- Joins one soft leg to the end of a turning axle on a walking robot.
- Datum: the axle's middle; distances in mm along the axle and out from it.
- Axle end: 4.96 mm round with three flats, 3.6 across, from 29.5 to 36.5 along; M2 thread in its end face. Two flats face toward and away from the leg. The third, 1.8 from the axle's line, lies a quarter turn anticlockwise from the leg, seen from outside.
- Segment's flank: at 29 along; it doesn't turn.
- Leg: rubbery, leaves at 60 degrees to the axle. Its root, 13 by 9, is centred 41.75 along and 6.5 out.
- The leg ends in an oval stub of 5.2 by 8, centred 40.5 along, which crosses the axle's line and ends 4.5 beyond it. A 3.2 mm hole through the stub lies on that line. From 2.8 out the stub flares to an oval of 10.4 by 8.4 at the root, set 0.8 off the root's centre, away from the segment.
- Load: 0.1 N m about the axle; 4 N at the foot, 93 along and 45 out.
- Worn legs are changed with one tool.
- 160 a year, used indoors.

One screw can do two jobs here, because the leg's hole lies on the axle's own line. A shoulder screw, 3 by 8 mm with an M2 end, crosses the stub as its pin and seats on the axle. Its head then keeps the hub on with 0.2 mm of play, and never squeezes the plastic.

The hub's round body is 16.5 mm across and 17.5 long. Its bore has three flats, 3.8 mm across, so the leg can't be fitted half a turn out. An oval cuff, 19 by 15.5 mm at its mouth, surrounds the leg's root and takes the bending. Its rim stands 2.7 mm past the body's outer end, which makes the whole part 20.2 long. The pocket inside follows the stub and its flare. It leaves 1.4 mm of plastic toward the axle's end and 1.2 under the screw's head. Beside the head, on the leg's side, the wall to the pocket thins to 0.3 mm. That is less than a printed line, and a narrow slit may stay open there; 2 mm to either side the wall is 1.1 thick at the head's seat, more further out, and carries the leg.

It is printed solid in ASA, standing on its inner face. The keyed bore is then upright and its outline is drawn in every layer. Supports in the pocket pull out through the cuff's mouth.

The part in CadQuery (millimetres):

```python
"""Leg hub."""

import math
import cadquery as cq

FIT, LEAD_IN = 0.2, 0.5  # play in a printed seat, and the chamfer of its mouth
AXLE_HEX = 5
AXLE_END = 36.5
AXLE_FLATS = 3.6
HUB_D, HUB_IN, HUB_OUT, HUB_HOLE_D = 16.5, 29.5, 47, 5.4
CUFF_Y, CUFF_REACH, CUFF_ANGLE, CUFF_W, CUFF_T = 38, 7.5, 60, 19, 15.5
TANG_Y, TANG_W, TANG_T, TANG_END, TANG_WAIST, TANG_ROOT = 40.5, 5.2, 8, -4.5, 2.8, (-0.8, 10.4, 8.4)  # at the root: offset, width, thickness
PIN_D = 3
PIN_L = 8
HUB_SEAT, LEG_HOLE_D = AXLE_END + PIN_L - FIT, PIN_D + FIT
ROOT_Y = CUFF_Y + CUFF_REACH * math.cos(math.radians(CUFF_ANGLE))
ROOT_R = CUFF_REACH * math.sin(math.radians(CUFF_ANGLE))
LEG = [(ROOT_Y, ROOT_R, CUFF_ANGLE, 13, 9), (48.5, 17.5, 51, 9.2, 6.8), (58.5, 26.5, 36, 6.8, 5.4), (70, 33.5, 29, 5.4, 4.6), (81.5, 39.5, 26, 4.2, 3.8), (93, 45, 25, 3, 3)]


def post(x, y, d, z0, z1):
    return cq.Workplane("XY", origin=(x, y, z0)).circle(d / 2).extrude(z1 - z0)


def hub_key(d, across):
    """Three flats, so that a hub goes on only one way round."""
    return (
        cq.Sketch()
        .circle(d / 2)
        .rect(across, d + 1, mode="i")
        .push([(0, (across + d) / 2)])
        .rect(d, d, mode="s")
    )


def lead_in(d, z, way):
    """The countersink of a bore's mouth at z; way points into the piece."""
    return cq.Workplane(obj=cq.Solid.makeCone(d / 2, 0, d / 2, cq.Vector(0, 0, z), cq.Vector(0, 0, way)))


def leg_plane(y, r, slope):
    """Square to the leg's centre line. Hub and leg have the axle along z and the leg toward +x."""
    a = math.radians(slope)
    return cq.Plane(origin=(r, 0, y), xDir=(math.cos(a), 0, -math.sin(a)), normal=(math.sin(a), 0, math.cos(a)))


def tang(end):
    """The leg's end in the hub: an oval stub that flares to nearly the leg's whole root."""
    shift, width, thickness = TANG_ROOT
    sections = [
        cq.Workplane(leg_plane(TANG_Y, x, 90)).ellipse(TANG_W / 2, TANG_T / 2).val()
        for x in (end, TANG_WAIST)
    ]
    root = cq.Workplane(leg_plane(*LEG[0][:3])).moveTo(shift, 0).ellipse(width / 2, thickness / 2).val()
    return cq.Workplane(obj=cq.Solid.makeLoft(sections + [root], True))


face = leg_plane(*LEG[0][:3])
hub = (
    post(0, 0, HUB_D, HUB_IN, HUB_OUT)
    .rotate((0, 0, 0), (0, 0, 1), 180)
    .edges(">Z")
    .fillet(4)
    .edges("<Z")
    .chamfer(1.2)
)

# the cuff flares toward the leg
depth, narrow = CUFF_REACH + 1, 4
cuff = (
    cq.Workplane(face)
    .ellipse(CUFF_W / 2, CUFF_T / 2)
    .workplane(offset=-depth)
    .ellipse((CUFF_W - narrow) / 2, (CUFF_T - narrow) / 2)
    .loft()
)
beyond = cq.Workplane(face).rect(60, 60).extrude(30)
key = (
    cq.Workplane("XY", origin=(0, 0, HUB_IN))
    .placeSketch(hub_key(AXLE_HEX + FIT, AXLE_FLATS + FIT))
    .extrude(AXLE_END - HUB_IN)
)

result = (
    hub.union(cuff)
    .cut(beyond)
    .cut(tang(TANG_END - 2 * FIT))
    .cut(key)
    .cut(lead_in(AXLE_HEX + 2 * LEAD_IN, HUB_IN, 1))
    .cut(post(0, 0, LEG_HOLE_D, AXLE_END, HUB_SEAT))
    .cut(post(0, 0, HUB_HOLE_D, HUB_SEAT, HUB_OUT + 5))
)
```
